- Holds the output flange of a robot's hip drive in its crossed roller bearing, by clamping the bearing's inner ring against a collar on the flange.
- Datum: the bearing's front face. The flange stands 6.5 mm in front of it, threaded M50 x 1 from 1.5 mm outward. The next link bolts flat onto the flange's end, so nothing may reach that plane.
- The inner ring spans 50 to 60.5 mm in diameter. Around it the seal lies 0.5 mm below the face, out to 69.5 mm.
- A fixed plate with a 72 mm bore surrounds the flange.
- Landing pushes the flange into the drive with 1.4 kN, while the leg tilts it with up to 260 N m.
- It must stay tight under running shocks, and come off for bearing changes.
- 120 a year.

The space is a shallow ring: 6.5 mm deep, inside a 72 mm bore. I turn the nut from 7075, 6 mm thick, so it ends 0.5 mm below the flange's end face. An outside diameter of 66 mm leaves 3 mm to the fixed plate and covers the whole inner ring. The overhang runs above the recessed seal without touching it.

About 4.5 mm of thread engages. If the thread took all the tilt, the worst line load would be 260,000 / (π x 25²) + 1,400 / (π x 50) = 141 N/mm. Over half the engaged length that is about 63 MPa in shear, which 7075 bears easily.

A spanner on flats would not fit into the 3 mm gap. Four 4 mm holes on a 58 mm circle take a pin spanner instead, with 2 mm of metal on either side of each hole. Thread lock holds the setting. The outer edges have 0.5 mm chamfers.

The model, in build123d:

```python
"""Output ring nut. The bearing's front face lies on z = 0, and the nut stands in front of it, toward -Z."""

import math
from dataclasses import dataclass
from build123d import *

BEARING_FIT = 0.01


@dataclass(frozen=True)
class Gearing:
    """A two-stage planetary set with its output bearing and output face"""
    name: str
    output: str  # the size of flange and bearing
    torque: tuple  # rated and peak N m
    bearing: tuple  # bore, outside, width
    shoulder: float  # bore of the faces that hold its outer ring
    collar: float  # of the flange, behind its inner ring
    ring: float
    module: float
    pitches: tuple  # diameters: output sun, output planet, input pinion
    faces: tuple  # tooth widths: output stage, input stage
    cheeks: tuple  # of the planet cage: front, rear
    dowel: float
    dowel_out: float  # how far the dowels stand out of the flange, into the link
    proud: float  # of the output face, before the bearing
    screw: float
    circle: float  # of screws and dowels
    pilot: float
    rotor_bearing: tuple
    sleeve: float  # of the pinion, wider than its tooth tips, over which the rotor's hub passes to sit on it
    key: tuple  # on that sleeve: width, height
    clip: tuple = ()  # spiral ring before the bearing: groove, outside, thickness
    nut: tuple = ()  # or a ring nut: thickness, pitch, and how far the thread's relief reaches under the bearing
    seat_fit: float = BEARING_FIT  # of the outer ring in the housing
    dog: float = 0  # length of the flats, where the dowels stand on dogs that are pressed into radial slots of the flange

    ring_pitch = property(lambda g: g.pitches[0] + 2 * g.pitches[1])
    planet_sweep = property(lambda g: g.ring_pitch + 2 * g.module)
    relief = property(lambda g: (g.bearing[0] - 1.6 * g.nut[1], 2 * g.nut[1]))  # diameter, width
    ratio = property(lambda g: round((1 + g.ring_pitch / g.pitches[0]) * (1 + g.ring_pitch / g.pitches[2]), 1))
    start = property(lambda g: g.bearing[2] + g.collar)
    teeth = property(lambda g: g.start + g.cheeks[0])
    carrier = property(lambda g: g.teeth + g.faces[0] + g.cheeks[1] + END_FLOAT)
    sun_z = property(lambda g: g.carrier + g.cheeks[1] + END_FLOAT)
    end = property(lambda g: g.sun_z + g.faces[1] + END_FLOAT + THRUST_PLATE)


MEDIUM_GEAR = Gearing("Medium", "Medium", (60, 165), (50, 80, 13), 72, 2, 78, 0.75, (18, 27, 18), (8, 3), (2, 2), 6, 6, 6.5, 6, 37, 14, (10, 19, 5), 20, (4, 1.6), nut=(6, 1, 0.5))
END_FLOAT = 0.2
THRUST_PLATE = 0.5
NUT_WALL = 8
CUT = Mode.SUBTRACT
DOWN = (Align.CENTER, Align.CENTER, Align.MAX)


def polar(r, angle):
    return r * math.cos(math.radians(angle)), r * math.sin(math.radians(angle))


def circle_of(place, diameter, angles, start=0):
    """Places on a bolt circle: a count, or the angles."""
    angles = [start + 360 * k / angles for k in range(angles)] if isinstance(angles, int) else angles
    return [place * Pos(*polar(diameter / 2, a)) for a in angles]


def closed(corners):
    """A face from corners that are one point, or the three points of an arc."""
    edges = []
    for corner, following in zip(corners, corners[1:] + corners[:1]):
        if len(corner) == 3:
            edges.append(Edge.make_three_point_arc(*corner))
        if (corner[-1] - following[0]).length > 1e-6:
            edges.append(Edge.make_line(corner[-1], following[0]))
    return Face(Wire(edges))


def turned(points, place=Location(), mode=Mode.ADD):
    """Revolves a profile of (diameter, z) about the place's Z; a third number chamfers that corner."""
    corners = []
    for k, point in enumerate(points):
        before, p, after = (Vector(q[0] / 2, 0, q[1]) for q in (points[k - 1], point, points[(k + 1) % len(points)]))
        corners += [[p + (q - p).normalized() * point[2]] for q in (before, after)] if len(point) > 2 else [[p]]
    revolve(place * closed(corners), Axis.Z.located(place), mode=mode)


def holes(places, diameter, depth):
    with Locations(*places):
        Cylinder(diameter / 2, depth, align=DOWN, mode=CUT)


gear = MEDIUM_GEAR

bore, thickness = gear.bearing[0], gear.nut[0]
with BuildPart() as part:
    turned([(bore, -thickness), (bore + 2 * NUT_WALL, -thickness, 0.5), (bore + 2 * NUT_WALL, 0, 0.5), (bore, 0)])
    holes(circle_of(Location(), bore + NUT_WALL, 4), 4, thickness)

result = part.part
```
